- Lower housing of a three-finger robot hand; holds its electronics and carries the hand.
- Datum: underside z = 0, hand axis.
- Palm above: seam at z = 43; outline of three R27 lobes on a 66 mm triangle, joined by R120 hollows. Its rim, 3.05 mm inside the outline, enters 3 mm. Three M3 × 45 screws rise at radius 38.7 (52°, 172°, 292°) and need 8 mm in the palm from z = 40.
- Under the palm: gear plate, 3.5 mm inside the outline, down to z = 37; gear cover, R21.9 about (±33, −19.05), down to z = 30.8, with a 36 mm well at each of these centres down to z = 26.5.
- Flange below: 22 mm pilot, 4.5 mm long; three M4 on a 51 mm circle (90°, 210°, 330°); 4 mm dowel at (0, −25.5).
- Controller board: underside z = 13.4, M2.5 at (±21.5, −29.5) and (±13, 31). Its connectors and lamps face the panel, within x = −17.3 to 12.3 and z = 8.4 to 28.5.
- Driver board: underside z = 20.4; six 3 mm gap pads, two of them 42.5 to 46.5 mm out along each lobe, to be squeezed 20 %, carry off 4.4 W.
- Front: oval panel 59 × 35 × 1.5 mm, centre z = 21, face at y = −42, two M2 screws at x = ±26.
- 5 N m at the underside; 60 a year.

The body must carry load, conduct heat and hold several seats true, so it's milled from 6061-T6. At 60 a year a casting tool would save little, since the seats would be cut anyway.

It opens upward. The side walls are 3 mm and the floor 5.1 mm. A 45° facet is cut under each lobe, and inside, the floor climbs toward the lobes in flat terraces that follow it. An end mill cuts these from above, with 4.1 mm corners. The terrace at z = 18 lies 2.4 mm under the driver board, which squeezes the pads by 20 % and takes their heat.

Four 6 mm pillars are left standing for the controller board. The front has an oval recess for the panel and a 33 × 22 mm window behind it for the connectors. The recess leaves 1.2 mm of the wall, and only 0.4 mm near x = ±14 at z = 36.5, a thin spot that the panel covers. At the lobes' ends the facets leave 1.6 mm.

The palm screws sit 3.2 mm up in counterbores, with 1.9 mm under their heads. Bending pulls 5,000 / (1.5 × 38.7) = 86 N on the worst one.

The part in build123d (millimetres):

```python
"""Body. Here z = 0 lies 88 mm above the underside: add 88 to get the brief's heights."""

from math import cos, radians, sin, sqrt, tan
from build123d import *

SPACING = 66
BASE_R = SPACING / sqrt(3)
BASES = {"A": (-SPACING / 2, -BASE_R / 2), "B": (0, BASE_R), "C": (SPACING / 2, -BASE_R / 2)}
LEAD = 0.3  # lead-in chamfer
PRESS = 0.02  # off the diameter of a dowel's hole
POINT = 118  # of a drill
PITCH = {1.6: 0.35, 2: 0.4, 2.5: 0.45, 3: 0.5, 4: 0.7, 6: 1}
CLEAR = {1.6: 1.8, 2: 2.2, 2.5: 2.7, 3: 3.4, 4: 4.5, 6: 6.6}
COUNTERBORE = {1.6: 3.2, 2: 4.1, 2.5: 5, 3: 6, 4: 7.6, 6: 10.6}
WINDOW_R = 3.1
MODULE = 0.5
KNUCKLE_TEETH = 80
COVER_WALL = 1
COVER_PLAY = 0.4
COVER_R = MODULE * (KNUCKLE_TEETH + 2) / 2 + COVER_PLAY + COVER_WALL
LOBE_R, SIDE_R = 27, 120
BODY_SEAM = -45
BODY_UNDER = -88
SIDE_CENTRE = BASE_R / 2 + sqrt((LOBE_R + SIDE_R) ** 2 - (SPACING / 2) ** 2)
SIDE = SIDE_CENTRE - SIDE_R  # from the hand's axis to the middle of a side
LOBE_ANGLES, SIDE_ANGLES = (90, 210, 330), (30, 150, 270)
FACET, FACET_KNEE, FACET_R = 41.5, -80.5, 10
WALL, BODY_FLOOR, MILL_R = 3, -82.9, 4.1
TERRACES = [(-57.6, 70), (-62, 56.8), (-70, 48.5), (-74.6, 42.5), (BODY_FLOOR, 38.5)]  # floor and reach toward the lobes
FRONT_WALL, FRONT_LEDGE, PANEL_BOSS = -39.3, -51.5, -36.5
TIE = (35.8, 14.6)
TIE_SEAT = BODY_UNDER + 3.2
TIES, PLATE_SCREWS = [[tuple(Vector(TIE[0], side * TIE[1]).rotate(Axis.Z, angle))[:2] for angle in SIDE_ANGLES] for side in (1, -1)]
PILLARS, PILLAR_D = [(-21.5, -29.5), (21.5, -29.5), (-13, 31), (13, 31)], 6
PANEL_W, PANEL_H, PANEL_Z, PANEL_FACE, PANEL_T, PANEL_SCREW_X = 59, 35, -67, -42, 1.5, 26
PANEL_SCREWS = [(-PANEL_SCREW_X, PANEL_Z), (PANEL_SCREW_X, PANEL_Z)]
PORT_X = -2.5
BODY_WINDOW, BODY_WINDOW_Z = (33, 22), -69.5
CONTROLLER_UNDER = TERRACES[3][0]
CHANGER_PCD = 51
CHANGER_DOWEL = 4
DOWEL_AT = (0, -CHANGER_PCD / 2)
BODY_PILOT = 22
X, Y, Z = Vector(1, 0, 0), Vector(0, 1, 0), Vector(0, 0, 1)


def circle_of(pcd, angles):
    return [(pcd / 2 * cos(radians(a)), pcd / 2 * sin(radians(a))) for a in angles]


def on_side(y, spots=((0, 0),)):
    """Points (x, z) on a plane square to Y."""
    return [(x, y, z) for x, z in spots]


def on_level(z, spots=((0, 0),)):
    return [(x, y, z) for x, y in spots]


def across(y):
    """The sketch plane square to Y; it extrudes toward -Y."""
    return Plane.XZ.offset(-y)


def sink(points, out, steps, mode=Mode.SUBTRACT):
    """A round feature of (diameter, depth) corners at each point of a face that looks toward out."""
    corners = [(0, steps[0][1]), *steps] + ([(0, steps[-1][1])] if steps[-1][0] else [])
    tool = Solid.revolve(Face(Wire.make_polygon([(d / 2, 0, -depth) for d, depth in corners])), 360, Axis.Z)
    add([tool.moved(Location(Plane(p, z_dir=out))) for p in points], mode=mode)


def drill_point(d):
    return d / 2 / tan(radians(POINT / 2))


def bored(points, out, d, depth, lead=0.0):
    """A hole with a flat floor, or one that runs through."""
    sink(points, out, [(d + 2 * lead, 0), (d, lead), (d, depth)] if lead else [(d, 0), (d, depth)])


def tapped(points, out, m, depth):
    """A blind thread; the core hole runs two pitches deeper."""
    core, end = m - PITCH[m], depth + 2 * PITCH[m]
    sink(points, out, [(m, 0), (m, depth), (core, depth), (core, end), (0, end + drill_point(core))])


def counterbored(points, out, m, head, depth):
    sink(points, out, [(COUNTERBORE[m], 0), (COUNTERBORE[m], head), (CLEAR[m], head), (CLEAR[m], depth)])


def eased(sketch, radius):
    """A pocket's outline with the corners that a mill of that radius leaves."""
    with BuildSketch() as pocket:
        add(sketch.faces().sort_by(SortBy.AREA)[-1])
        offset(amount=-radius)
        offset(amount=radius)
    return pocket.sketch


def body_outline(inset=0.0):
    """Three round lobes joined by hollow sides."""
    share = LOBE_R / (LOBE_R + SIDE_R)
    lobe, centre = Vector(BASES["C"]), Vector(0, -SIDE_CENTRE)
    right = lobe + (centre - lobe) * (share - inset / (LOBE_R + SIDE_R))
    left = Vector(-right.X, right.Y)
    with BuildSketch() as outline:
        with BuildLine():
            for turn in (0, 120, 240):
                ThreePointArc(*[p.rotate(Axis.Z, turn) for p in (left, Vector(0, inset - SIDE), right)])
                ThreePointArc(right.rotate(Axis.Z, turn), (X * (BASE_R + LOBE_R - inset)).rotate(Axis.Z, turn - 30), left.rotate(Axis.Z, turn + 120))
        make_face()
    return outline.sketch


def facet_profile():
    """What is cut away under a lobe, seen along the facet."""
    far = BASE_R + 2 * LOBE_R
    with BuildSketch(Plane.XZ) as profile:
        Polygon((FACET, BODY_UNDER), (far, BODY_UNDER), (far, FACET_KNEE + far - FACET), (FACET, FACET_KNEE), align=None)
        fillet(profile.vertices().group_by(Axis.X)[0].sort_by(Axis.Y)[-1], FACET_R)
    return profile.sketch


def body_room(floor, reach):
    """The body's inside just above one terrace."""
    with BuildSketch() as room:
        add(body_outline(WALL))
        RegularPolygon(reach, 3, major_radius=False, rotation=30, mode=Mode.INTERSECT)
        with Locations((0, FRONT_WALL)):  # the wall behind the panel
            Rectangle(2 * (PANEL_SCREW_X if floor == TERRACES[0][0] else SPACING), LOBE_R, align=(Align.CENTER, Align.MAX), mode=Mode.SUBTRACT)
        if floor == TERRACES[0][0]:
            with Locations(BASES["A"], BASES["C"]):  # round the gear cover
                Circle(COVER_R + LEAD)
        if floor < TERRACES[1][0]:
            with Locations((-PANEL_SCREW_X - 7, PANEL_BOSS - 5), (PANEL_SCREW_X + 7, PANEL_BOSS - 5)):
                RectangleRounded(20, 10, 2, mode=Mode.SUBTRACT)
        if floor < CONTROLLER_UNDER:
            for x, y in PILLARS:
                with Locations((x, y + (5 if y > 0 else -5))):
                    SlotCenterToCenter(10, PILLAR_D, rotation=90, mode=Mode.SUBTRACT)
    return eased(room.sketch, MILL_R)


with BuildPart() as body:
    extrude(Plane.XY.offset(BODY_UNDER) * body_outline(), amount=BODY_SEAM - BODY_UNDER, dir=Z)
    for angle in LOBE_ANGLES:
        extrude(facet_profile().rotate(Axis.Z, angle), amount=SPACING / 2, both=True, mode=Mode.SUBTRACT)
    extrude(Plane.XY.offset(FRONT_LEDGE) * body_outline(WALL), amount=BODY_SEAM - FRONT_LEDGE, dir=Z, mode=Mode.SUBTRACT)
    for above, (floor, reach) in zip([FRONT_LEDGE] + [z for z, _ in TERRACES], TERRACES):
        extrude(Plane.XY.offset(floor) * body_room(floor, reach), amount=above - floor, dir=Z, mode=Mode.SUBTRACT)
    with BuildSketch(across(PANEL_FACE + PANEL_T)):
        with Locations((0, PANEL_Z)):
            Ellipse(PANEL_W / 2, PANEL_H / 2)
    extrude(amount=10, mode=Mode.SUBTRACT)
    with BuildSketch(across(PANEL_BOSS)):  # the window runs on through the round corner beside the pillar
        with Locations((PORT_X, BODY_WINDOW_Z)):
            RectangleRounded(*BODY_WINDOW, WINDOW_R)
    extrude(amount=PANEL_BOSS - PANEL_FACE, mode=Mode.SUBTRACT)
    bored(on_side(PANEL_FACE, PANEL_SCREWS), -Y, 2, PANEL_BOSS - PANEL_FACE)
    floor = BODY_FLOOR - BODY_UNDER
    bored(on_level(BODY_UNDER), -Z, BODY_PILOT, floor, LEAD)
    bored(on_level(BODY_UNDER, circle_of(CHANGER_PCD, LOBE_ANGLES)), -Z, 4, floor)
    bored(on_level(BODY_UNDER, [DOWEL_AT]), -Z, CHANGER_DOWEL - PRESS, floor, LEAD)
    counterbored(on_level(BODY_UNDER, TIES), -Z, 3, TIE_SEAT - BODY_UNDER, floor)
    tapped(on_level(CONTROLLER_UNDER, PILLARS), Z, 2.5, 5.2)

result = body.part
```
